This is the foot of a floor-standing robot arm, 400 a year, and it passes 20 kN m of tilt and 9 kN m of twist to eight M24 anchors on a 940 mm circle, at 20° and 38° to each side of the x axis at both ends. Measured from the floor and the vertical turning axis, it carries a reducer at height 160 (body 353 across and 50 deep below its seat, sixteen M12 on a 374 circle), whose oil must drain to the outside, and a connector box at x = 445 and height 165 (four M8 at 176 × 44, two cable ways 54 apart). It also holds a stop lever pivoted at x = 421, height 240, two buffers at (362, ±89), height 249, each pushed outward with 41 kN, and a sheet guard of 438 inner radius round a loop of cables, by six M8 at height 99, at 38.5°, 98.5° and 158.5° to each side of the x axis. An M8 at (295, -130) holds the earth lead to its tray. The column turns above it, 185° each way, with its underside at height 285 and a stop pin, 36 across at radius 320, that reaches down to 240.

Tilt, twist and a hard stop all end in this piece, and its shape is a ring with ribs and posts, so I cast it in ductile iron, in sand over one core. The skirt is 1,006 across, which leaves iron round the anchors; each gets a flat 50 mm seat, 44 above the floor. The tilt is 11 kN m from the shoulder's drive at its peak, 5.9 from its counterbalance and about 3 from the load carried 350 ahead of the turning axis. At 20 kN m in the worst direction one anchor pulls 14.3 kN. A 22 mm tray floor with eight 16 mm ribs below joins the skirt to the reducer's seat and gives the cable loop a place to lie, with four drain holes.

The reducer's screws each take 9,000 / (16 × 0.187) = 3 kN of twist. The buffer posts are the hard spot: 41 kN acts 167 above the tray, about 250 MPa at the foot of a post standing alone. I therefore let a corner of each run into the upstand that carries the lever and the connector box. Oil leaves by a threaded hole under the reducer, and a hose takes it to a port in the skirt. The bare skirt would give its plug's sealing ring no flat: it leans 0.6 mm across the plug's 21 mm collar, and oil would weep past. The port therefore has a spot face 25 wide and about 1.5 deep, square to its thread; the hose's two nipples, behind the port and under the reducer, sit on rough iron and go in with thread sealant.

The model, in build123d:

```python
"""Base."""

import math
from functools import cache
from typing import NamedTuple
from build123d import *

def polar(r, angle, centre=(0, 0)):
    return centre[0] + r * math.cos(math.radians(angle)), centre[1] + r * math.sin(math.radians(angle))


def ring_of(d, count, start=0, centre=(0, 0)):
    return [polar(d / 2, start + 360 * k / count, centre) for k in range(count)]


def corners(x, y):
    return [(x, y), (-x, y), (-x, -y), (x, -y)]


class Holes(NamedTuple):
    """Like holes along a plane's normal, from start to end. Threaded ones are tapped as far as tap."""
    plane: Plane
    spots: list
    d: float
    start: float
    end: float
    tap: float | None = None
    fine: float = 0
    reamed: bool = False

    @property
    def pitch(self):
        return self.fine or {3: 0.5, 4: 0.7, 5: 0.8, 6: 1, 8: 1.25, 10: 1.5, 12: 1.75, 16: 2}[self.d]


class Reducer(NamedTuple):
    """A cycloidal reducer about z, seated at z = 0, from its back to its output face at rise."""
    ratio: int
    body: float
    bore: float
    back: float
    rise: float
    flange: tuple
    case_spots: list
    carrier: float
    carrier_spots: list
    race: float


ACROSS = Plane.XY
AHEAD = Plane.YZ
draft = math.tan(math.radians(1.5))
a1_limit = 185
overrun = 2  # degrees from a software limit to its buffer
a1_gear = Reducer(185, 353, 322, -50, 110, (395, 0, 30), ring_of(374, 16, 11.25), 290, [polar(122, q + a) for q in range(0, 360, 90) for a in (-21, -7, 7, 21)], 24)
skirt_r, skirt_top, tray_top, tray_under, base_seat = 503, 86, 82, 60, 160
guard_r = 438
guard_gap = 34
upstand_x, upstand_width, upstand_top = (400, 448), 244, 240
anchor_seat, anchor_pocket = 44, 50
anchor_holes = Holes(ACROSS, [polar(470, q + a) for q in (0, 180) for a in (-38, -20, 20, 38)], 26, anchor_seat, 0)
tray_drains = Holes(ACROSS, ring_of(720, 4, 45), 20, tray_top, tray_under)
base_taps = Holes(ACROSS, a1_gear.case_spots, 12, base_seat, base_seat - 30, base_seat - 24)
sump_drain = Holes(ACROSS, [(0, 0)], 16, 80, 100, 100, fine=1.5)
guard_arc = 180 - guard_gap / 2  # each half comes off sideways, for the cable loop and the stop
guard_screw_z, guard_screw_angles = 99, [180 + side * guard_arc / 2 + a for side in (-1, 1) for a in (-60, 0, 60)]
drain_face_d = 25  # a flat for the sealing ring of the port's plug
drain_port = Holes(AHEAD.rotated((0, 0, 240)), [(0, 15)], 16, skirt_r - 2, 440, 440, fine=1.5)
base_earth_tap = Holes(ACROSS, [(295, -130)], 8, tray_top, tray_top - 17, tray_top - 14)
guard_taps = [Holes(AHEAD.rotated((0, 0, a)), [(0, guard_screw_z)], 8, guard_r, guard_r - 24, guard_r - 24) for a in guard_screw_angles]
BASE_PAD = Plane((445.5, 0, 165), (0, 1, 0), (1, 0, draft))
harness_bores = Holes(BASE_PAD, [(-27, 0), (27, 0)], 40, 0, -46)
stop_pin_r = 320
stop_pin_d = 36
lever_x = 421
lever_width = 24
arm_buffer = (36, 25, 8)
pin_at_stop = Vector(*polar(stop_pin_r, a1_limit - 180 + overrun)) - Vector(lever_x, 0)
lever_swing = math.degrees(math.atan2(pin_at_stop.Y, -pin_at_stop.X) + math.asin((stop_pin_d + lever_width) / 2 / pin_at_stop.length))
lever_tap = Holes(ACROSS, [(lever_x, 0)], 12, upstand_top, upstand_top - 26, upstand_top - 20)
post_size, post_top, buffer_reach, buffer_z = (50, 44), 270, 100, 249
POSTS = {side: Pos(lever_x, 0) * Rot(0, 0, -side * lever_swing) * Pos(-buffer_reach, side * (lever_width / 2 + arm_buffer[1] + post_size[1] / 2)) for side in (1, -1)}
a1_buffer_taps = [Holes(Plane(at * Plane((0, -side * post_size[1] / 2, buffer_z), (1, 0, 0), (0, -side, draft)).location), [(0, 0)], 8, 0, -19, -15) for side, at in POSTS.items()]
box_floor = 8
box_holes = Holes(ACROSS, corners(88, 22), 9, box_floor, 0)
base_box_taps = Holes(BASE_PAD, box_holes.spots, 8, 0, -19, -15)


def turned(outline, plane=ACROSS, mode=Mode.ADD):
    """Revolves corners (r, z), or (r, z, fillet), about the plane's normal."""
    with BuildSketch(Plane(plane.origin, plane.x_dir, -plane.y_dir)) as half:
        Polygon(*[p[:2] for p in outline], align=None)
        for r, z, radius in (p for p in outline if len(p) == 3):
            fillet(half.vertices().sort_by_distance((r, z))[0], radius)
    revolve(half.sketch, Axis(plane.origin, plane.z_dir), mode=mode)


def rod(d, start, end, spots=((0, 0),), plane=ACROSS, mode=Mode.ADD):
    with Locations(*[plane.location * Pos(x, y, (start + end) / 2) for x, y in spots]):
        Cylinder(d / 2, abs(end - start), mode=mode)


def bore(d, start, end, spots=((0, 0),), plane=ACROSS):
    rod(d, start, end, spots, plane, Mode.SUBTRACT)


def drill(*groups):
    cutters = []
    for h in groups:
        mouth, r = h.start + math.copysign(0.5, h.start - h.end), h.d / 2
        side = [(r, h.end)] if h.tap in (None, h.end) else [(r, h.tap), (r - h.pitch / 2, h.tap), (r - h.pitch / 2, h.end)]
        with BuildPart(mode=Mode.PRIVATE) as hole:
            turned([(0, mouth), (r, mouth), *side, (0, h.end)])
        cutters += [h.plane.location * Pos(*at) * hole.part for at in h.spots]
    add(cutters, mode=Mode.SUBTRACT)


def pad(size, radius, levels, plane=ACROSS, mode=Mode.ADD):
    """A rounded rectangle carried through levels (z, inset)."""
    faces = []
    for z, inset in levels:
        with BuildSketch(plane.offset(z)) as rim:
            RectangleRounded(size[0] - 2 * inset, size[1] - 2 * inset, radius - inset)
        faces += rim.sketch.faces()
    loft(faces, ruled=True, mode=mode)


def seat(d, mouth, floor, plane=ACROSS):
    """A pilot bore with its lead-in."""
    lead = math.copysign(0.5, floor - mouth)
    turned([(0, mouth - lead), (d / 2 + 1, mouth - lead), (d / 2, mouth + lead), (d / 2, floor), (0, floor)], plane, Mode.SUBTRACT)


def lug(size, root, top, at):
    with BuildPart(mode=Mode.PRIVATE) as post:
        with BuildSketch(Plane(at).offset(root)):
            RectangleRounded(*size, 11)
        extrude(amount=top - root, taper=1.5)
        chamfer(post.edges().group_by(Axis.Z)[-1], 3)
    add(post.part)


@cache
def base_skin():
    with BuildPart() as skin:
        turned([(0, 0), (skirt_r, 0), (skirt_r - 1, 34, 14), (460, skirt_top, 12), (guard_r - 0.2, skirt_top), (guard_r - 0.8, 112, 3), (guard_r - 20, 112, 3), (guard_r - 22, tray_top, 8),
                (216, tray_top, 16), (208, base_seat), (170, base_seat), (166, sump_drain.end, 6), (0, sump_drain.end)])
        for side in (1, -1):  # the flat name panels in the skirt
            rims = [Wire.make_polygon([(x, side * (y - back), z) for x, y in [(-215, 504), (-115, 470), (115, 470), (215, 504)]]) for z, back in [(26, 0), (90, 5)]]
            add(Solid.make_loft(rims, ruled=True), mode=Mode.SUBTRACT)
        pad((upstand_x[1] - upstand_x[0], upstand_width), 12, [(70, 0), (upstand_top, (upstand_top - 70) * draft)], ACROSS.shift_origin((sum(upstand_x) / 2, 0)))
        for at in POSTS.values():
            lug([size + 2 * draft * (buffer_z - 70) for size in post_size], 70, post_top, at)
    return skin.part


@cache
def base_room():
    with BuildPart() as room:
        turned([(0, -30), (446, -30), (440, tray_under, 12), (190, tray_under, 10), (170, sump_drain.start, 10), (0, sump_drain.start)])
        with Locations((0, 0, 55)), PolarLocations(320, 8, 22.5):
            Box(290, 16, 80, mode=Mode.SUBTRACT)  # ribs
    return room.part


with BuildPart() as base:
    add(base_skin())
    add(base_room(), mode=Mode.SUBTRACT)
    seat(a1_gear.body, base_seat, base_seat + a1_gear.back - 2)
    bore(anchor_pocket, anchor_seat, skirt_top + 1, anchor_holes.spots)
    bore(drain_face_d, drain_port.start, skirt_r + 1, drain_port.spots, drain_port.plane)
    drill(anchor_holes, tray_drains, base_taps, sump_drain, drain_port, base_earth_tap, *guard_taps, harness_bores, base_box_taps, lever_tap, *a1_buffer_taps)

result = base.part
```
